- Hangs a spray nozzle under a drone's motor pod and encloses its hose joint. Two of the six carry no nozzle and serve as covers.
- Datum: centre of the pod's flat underside, an oval 66 mm along the arm by 42 mm. It has two M3 threads, 6 mm deep, 15 mm either side across the arm.
- A 12 mm threaded rod hangs on the centre line, with a thin nut, 18 mm across flats, below the part.
- A push-in elbow, 16 mm across flats, screws onto the rod inside and must seat 28.5 mm below the datum. Its 8 mm hose leaves toward the aircraft, 6 mm below the datum.
- A thin cable passes vertically, 14 mm outboard.
- Rod and nozzle weigh 0.18 kg; allow three times that on the road.
- Water and farm chemicals.
- 6,000 a year.

The mount is a small cup with several holes and odd contours, so it suits moulding. PA6-GF30 carries the 5 N from a jolting nozzle easily.

Its upper rim matches the oval underside, then the body narrows to about 44 × 42 mm within 15 mm. The walls are 2.5 mm, measured level; square to the sloping ends that leaves 2.0 mm, and beside the screw wells 1.6 mm remains. The floor is 4.5 mm thick, because elbow and nut clamp it between them, and it has a 12.3 mm hole for the rod.

A notch in the inboard wall, open at the rim, lets the hose out. Being open, it needs no slide in the mould. The cable has its own 5 mm hole through the floor.

The two M3 screws go in from below through deep wells, 7.8 mm wide. Each well stops 5 mm short of the rim, so a 10 mm screw still has 5 mm of thread in the pod. A long screw from the foot would need 28 mm more length for nothing.

The model, in build123d:

```python
"""Nozzle mount. The origin lies 25 mm above the datum; x points outboard, z up."""

from build123d import *

WALL, DRAFT = 2.5, 1  # mouldings
CLEAR = {3: 3.4, 4: 4.5, 5: 5.5, 6: 6.6}
SIDES = (1, -1)
PEDESTAL = (66, 42, 25)
NOZZLE_X, MOUNT_WAIST, MOUNT_FOOT, MOUNT_FLOOR, MOUNT_D, MOUNT_SCREW = -13, -40, -58, -53.5, 42, 15
ROD_D = 12
LEAD_X = 1
LEAD_HOLE = 6
HOSE_DROP = 31


def level(z):
    return Plane.XY.offset(z)


def outline(points, plane=Plane.XY, r=0):
    turn = sum(a[0] * b[1] - a[1] * b[0] for a, b in zip(points, [*points[1:], points[0]]))
    with BuildSketch(plane) as sketch:
        Polygon(*(points if turn > 0 else points[::-1]), align=None)
        if r:
            fillet(sketch.vertices(), r)
    return sketch.sketch


def oblong(x0, x1, y0, y1, r=0, plane=Plane.XY):
    return outline([(x0, y0), (x1, y0), (x1, y1), (x0, y1)], plane, r)


def centred(length, width, r=0, plane=Plane.XY, at=(0, 0)):
    return oblong(at[0] - length / 2, at[0] + length / 2, at[1] - width / 2, at[1] + width / 2, r, plane)


def discs(d, at=((0, 0),), plane=Plane.XY):
    with BuildSketch(plane) as sketch:
        with Locations(*at):
            Circle(d / 2)
    return sketch.sketch


def both_sides(half):
    return [*half, *((-x, y) for x, y in half[::-1])]


def mount_body(inset=0):
    length, width, drop = PEDESTAL
    rows = [(length, width + 1, -drop), (MOUNT_D + 2, MOUNT_D, MOUNT_WAIST), (MOUNT_D + 1, MOUNT_D - 1, MOUNT_FOOT + inset)]
    with BuildPart() as body:
        loft([centred(a - 2 * inset, b - 2 * inset, b / 2 - 2 - inset, level(z)) for a, b, z in rows], ruled=True)
    return body.part


def hose_notch():
    with BuildPart() as notch:
        extrude(outline(both_sides([(6.5, -PEDESTAL[2] + 1), (5.5, -HOSE_DROP - 6)]), Plane.YZ), -80)
    return notch.part


screws = [(0, s * MOUNT_SCREW) for s in SIDES]
with BuildPart() as mount:
    add(mount_body())
    with BuildPart(mode=Mode.SUBTRACT):
        add(mount_body(WALL))
        split(bisect_by=level(MOUNT_FLOOR))
        for _, y in screws:
            extrude(centred(11, 15, 5, level(-PEDESTAL[2]), (0, y * 1.15)), MOUNT_FOOT, taper=-DRAFT / 2, mode=Mode.SUBTRACT)
    add(hose_notch(), mode=Mode.SUBTRACT)
    extrude(discs(7.8, screws, level(MOUNT_FOOT)), -MOUNT_FOOT - PEDESTAL[2] - 5, taper=DRAFT / 2, mode=Mode.SUBTRACT)
    extrude(discs(CLEAR[3], screws), MOUNT_FOOT, mode=Mode.SUBTRACT)
    extrude(discs(ROD_D + 0.3), MOUNT_FOOT, mode=Mode.SUBTRACT)
    extrude(discs(LEAD_HOLE - 1, [(LEAD_X - NOZZLE_X, 0)]), MOUNT_FOOT, mode=Mode.SUBTRACT)

result = mount.part
```
